A lever is wanted that pushes a robot vacuum's bumper forward on the left and reports when it is touched; it turns on an upright plastic post 4.4 mm across and 3.2 mm high, which is the datum, with x rearward and y outward. The bumper's inner wall, of radius 154.7 mm about a centre at (132, −22), is to be met 28° from the front and comes back by 4 mm; a light barrier at (1, 36) has a slot 3.6 mm wide along x, from 0.7 to 8.1 mm below the lever's seat, and an extension spring of about 4 N, 4 mm in outside diameter, runs from the lever to a post at (16, 33). It works in dust, with the spring always pulling, and 60,000 are made a year.

The lever slides on a plastic post and on the bumper's wall, dry and in dust, so I choose acetal, which needs no grease.

A tapering plate 3 mm thick runs from the pivot to a round tip of 3 mm radius at about (−2, 49). A tail puts the spring's eye at (14, 0), nearly square to the pull. That gives 4 × 14 / 49 = 1.1 N at the bumper, a light touch. The steady stress at the pivot is below 2 MPa, so creep is no worry.

The bore is 4.6 mm for the 4.4 mm post. At the eye the plate is thinned to 1.6 mm, so that the small hook can pass round it.

A flag 3.4 mm long hangs 7 mm down into the barrier, with about 1 mm free on each side. It has moved out of the beam after some 2.3 mm of bumper travel. Flag and plate come from one two-part injection mould.

The model, in FreeCAD:

```python
"""Left bumper arm. The origin is the pivot, at the lever's underside. The finished lever reaches outward along -y, so the brief's y has the other sign here."""

import math
import FreeCAD as App
import Part
from FreeCAD import Vector

RADIUS = 157.5
DRAFT = 1
SEAM_Z = 21
BUMPER_WALL = 2.5
FEELER_PIVOT = (-132, 22)
FEELER_Z = 33
FEELER_TIP = 28
FEELER_TAIL = 14
FEELER_R = (4.6, 3)
FEELER_EYE = 2.4
FEELER_EYE_T = 1.6
TAIL_EYE = FEELER_PIVOT[0] + FEELER_TAIL, FEELER_PIVOT[1]
BARRIER = (-131, 58)


def lean(height, draft=DRAFT):
    return height * math.tan(math.radians(draft))


def polar(r, angle, about=(0, 0)):
    return about[0] + r * math.cos(math.radians(angle)), about[1] + r * math.sin(math.radians(angle))


def centred(length, width, about, z):
    """A rectangular wire centred on a point, at height z."""
    x, y = about
    corners = [(-1, -1), (1, -1), (1, 1), (-1, 1), (-1, -1)]
    return Part.makePolygon([Vector(x + i * length / 2, y + j * width / 2, z) for i, j in corners])


def belt(*circles):
    """The face that a belt encloses round circles (x, y, r), taken anticlockwise."""
    after = circles[1:] + circles[:1]
    normals = [math.degrees(math.atan2(b[1] - a[1], b[0] - a[0]) - math.acos((a[2] - b[2]) / math.dist(a[:2], b[:2]))) for a, b in zip(circles, after)]
    edges = []
    for k, (a, b) in enumerate(zip(circles, after)):
        start, end = normals[k - 1], normals[k]
        points = [Vector(*polar(a[2], start + (end - start) % 360 * f, a), 0) for f in (0, 0.5, 1)]
        edges.append(Part.Arc(*points).toShape())
        edges.append(Part.LineSegment(points[2], Vector(*polar(b[2], end, b), 0)).toShape())
    return Part.Face(Part.Wire(edges))


def bore(d, depth, lead=0.3):
    """The cutter for a hole up from z = 0 with a lead-in chamfer."""
    mouth = Part.makeCone(d / 2 + lead, d / 2, lead)
    return mouth.fuse(Part.makeCylinder(d / 2, depth - lead, Vector(0, 0, lead)))


def wall_r(z):
    return RADIUS - lean(z - SEAM_Z)


def feeler_points(side):
    """Tip, flag and tail of a bumper arm, from its pivot."""
    tip = polar(wall_r(FEELER_Z + 3) - BUMPER_WALL - FEELER_R[1], 180 - FEELER_TIP)
    return [(x - FEELER_PIVOT[0], side * (y - FEELER_PIVOT[1])) for x, y in (tip, BARRIER, TAIL_EYE)]


def make_left_bumper_arm():
    tip, flag, tail = feeler_points(-1)
    arm = belt((0, 0, FEELER_R[0]), (*tip, FEELER_R[1])).extrude(Vector(0, 0, 3))
    arm = arm.fuse(belt((0, 0, 4.5), (*tail, 3)).extrude(Vector(0, 0, 3)))

    narrowing = 2 * lean(8, 0.6)
    blade = Part.makeLoft([centred(3.4 - narrowing, 1.5 - narrowing, flag, -7), centred(3.4, 1.5, flag, 1)], True, True)
    arm = arm.fuse(blade).removeSplitter()

    # the spring's eye
    arm = arm.cut(Part.makeCylinder(4, 4 - FEELER_EYE_T, Vector(*tail, FEELER_EYE_T)))
    arm = arm.cut(Part.makeCylinder(FEELER_EYE / 2, 5, Vector(*tail, -1)))

    return arm.cut(bore(4.6, 4)).removeSplitter()


result = make_left_bumper_arm()
Part.show(result)
```
